- Rotating shell of a drone's direct-drive motor: it joins magnets, shaft and propeller.
- Datum: the motor's mounting face, z up.
- Magnet ring with its own steel yoke: 71.95 mm outside, z 11 to 28, 90 g. It runs 0.4 mm from the stator.
- Coils reach z 29.5 within radius 30.5 mm. The fixed base's rim, 75 mm across, ends at z 4.
- Shaft: 13.54 mm at its seat, with a 17 mm head that bears down at z 36.5.
- Propeller hub sits at z 36.5: a 36 mm round foot with two arms 22 mm wide. Its four M3 screws, on a 13 mm radius, reach 5 mm down.
- Cooling air, drawn through 760 mm², must leave at the top.
- 120 N lift, 3.2 N m, 4,750 rpm.
- Rain, spray. 1,200 a year.

With a 0.4 mm air gap the magnets must run true to the shaft, so the bell is turned from 6061 bar with both seats cut in one chucking. The ring brings its own steel yoke, so the bell needn't be magnetic.

A 72 mm bore in a 75 mm outside leaves a 1.5 mm wall, and a step at z 28 stops the ring. The rim ends at z 5, 1 mm above the base. The top is 2.5 mm thick from z 30.5, 1 mm over the coils.

In the middle a 36 mm boss rises to z 36.5. It gives 6 mm of depth for the M3 threads and the 13.5 mm press seat. It also lifts the hub's arms 3.5 mm off the top, so air can escape under them. Eight 13 mm vents on a 26 mm radius open 1,060 mm² and leave 6.9 mm webs. Torque goes to the hub through four screws, about 62 N each at 3.2 N m.

The part in FreeCAD (millimetres):

```python
"""Motor bell. With magnets and shaft in place it is balanced to G6.3 with putty"""

import math
import FreeCAD as App
import Part
from FreeCAD import Vector

LEAD_IN = 0.4
MOTOR_D = 75
BELL_Z, BELL_BORE, MAGNET_TOP, BELL_FLOOR, BELL_TOP, BELL_BOSS_D, HUB_Z = 5, 72, 28, 30.5, 33, 36, 36.5
BELL_STEP_D, BELL_VENT_R, BELL_VENT_D, BELL_BREAK = 68, 26, 13, 0.3
SHAFT_SEAT_D = 13.5
HUB_SCREW_R = 13


def polar(r, degrees):
    return r * math.cos(math.radians(degrees)), r * math.sin(math.radians(degrees))


def ring_of(r, count, start=0):
    return [polar(r, start + 360 / count * k) for k in range(count)]


def rod(at, along, d, length):
    return Part.makeCylinder(d / 2, length, Vector(*at), Vector(*along))


def lead_in(at, along, d, size=LEAD_IN):
    return Part.makeCone(d / 2 + size, d / 2, size, Vector(*at), Vector(*along))


def half_section(points):
    """The sketch of a turned piece, from corners (diameter, z)."""
    corners = [Vector(d / 2, 0, z) for d, z in points]
    return Part.Face(Part.makePolygon(corners + corners[:1]))


BELL_VENTS, HUB_SCREWS = ring_of(BELL_VENT_R, 8), ring_of(HUB_SCREW_R, 4, 45)
BELL_INSIDE = [(BELL_BORE + 0.6, BELL_Z), (BELL_BORE, BELL_Z + 0.3), (BELL_BORE, MAGNET_TOP), (BELL_STEP_D, MAGNET_TOP), (BELL_STEP_D, BELL_FLOOR), (SHAFT_SEAT_D, BELL_FLOOR)]
BELL_RIM = [(MOTOR_D - 2 * BELL_BREAK, BELL_Z), (MOTOR_D, BELL_Z + BELL_BREAK)]
BELL_CROWN = [(BELL_BOSS_D - 0.6, HUB_Z), (BELL_BOSS_D, HUB_Z - 0.3), (BELL_BOSS_D, BELL_TOP), (MOTOR_D - 4, BELL_TOP), (MOTOR_D, BELL_TOP - 2)]

profile = half_section(BELL_INSIDE + [(SHAFT_SEAT_D, HUB_Z)] + BELL_CROWN + BELL_RIM[::-1])
bell = profile.revolve(Vector(0, 0, 0), Vector(0, 0, 1), 360)

bell = bell.cut(lead_in((0, 0, HUB_Z), (0, 0, -1), SHAFT_SEAT_D))
for at in HUB_SCREWS:
    bell = bell.cut(rod((*at, BELL_FLOOR), (0, 0, 1), 3, HUB_Z))  # M3
for at in BELL_VENTS:
    bell = bell.cut(rod((*at, BELL_FLOOR), (0, 0, 1), BELL_VENT_D, HUB_Z))

result = bell
Part.show(result)
```
